Each motor of a small drone has a speed controller in the wall of the round body between the rotors. This part carries the controller, closes its opening and sheds its heat into the rotors' wash.

- Controller: 16 x 30 x 5 mm with one flat face, stuck on with heat-conducting tape. It passes 13 A in the hover and 27 A at peak.
- Opening: 16.4 x 30.4 mm, in the middle of a flat sunk seat of 27.4 x 34.4 mm.
- Two 1.7 mm pilot holes for 2.2 mm tapping screws lie in the seat on its short centre line, 11 mm either side of the middle.
- The controller must come out together with this part, from outside.
- Dust and drips outside.
- 200 a year.

The part has to conduct heat, so it is aluminium: a flat 6061 plate of 27 x 34 mm, with 0.2 mm of play all round in its seat. It reaches 5.5 mm past the controller on each long side and 2 mm at each end. The outer face offers some 900 mm² to the wash against 480 mm² under the tape.

At 1.5 mm thick it spreads heat sideways and stays flat under two screws. The 2.4 mm holes stand 11 mm from the middle, their rims 1.8 mm clear of the controller's edge, so the screws are driven from outside and plate and controller come out as one.

I leave off fins: the plain face has no grooves to fill with dust. Laser cutting gives the outline with 1 mm corners, the two holes are drilled in a jig, and anodising protects the face.

The model, in FreeCAD:

```python
"""Cooling plate."""

import FreeCAD as App
import Part
from FreeCAD import Vector

PILOT_CLEAR = 2.4

COOLER = (27, 34)
COOLER_T = 1.5
COOLER_SCREW = 11

plate = Part.makeBox(*COOLER, COOLER_T, Vector(-COOLER[0] / 2, -COOLER[1] / 2, 0))
corners = [
    e for e in plate.Edges
    if abs(e.Vertexes[0].Z - e.Vertexes[-1].Z) > COOLER_T / 2
]
plate = plate.makeFillet(1, corners)

holes = [
    Part.makeCylinder(PILOT_CLEAR / 2, COOLER_T, Vector(side * COOLER_SCREW, 0, 0))
    for side in (-1, 1)
]
plate = plate.cut(holes)

result = plate
Part.show(result)
```
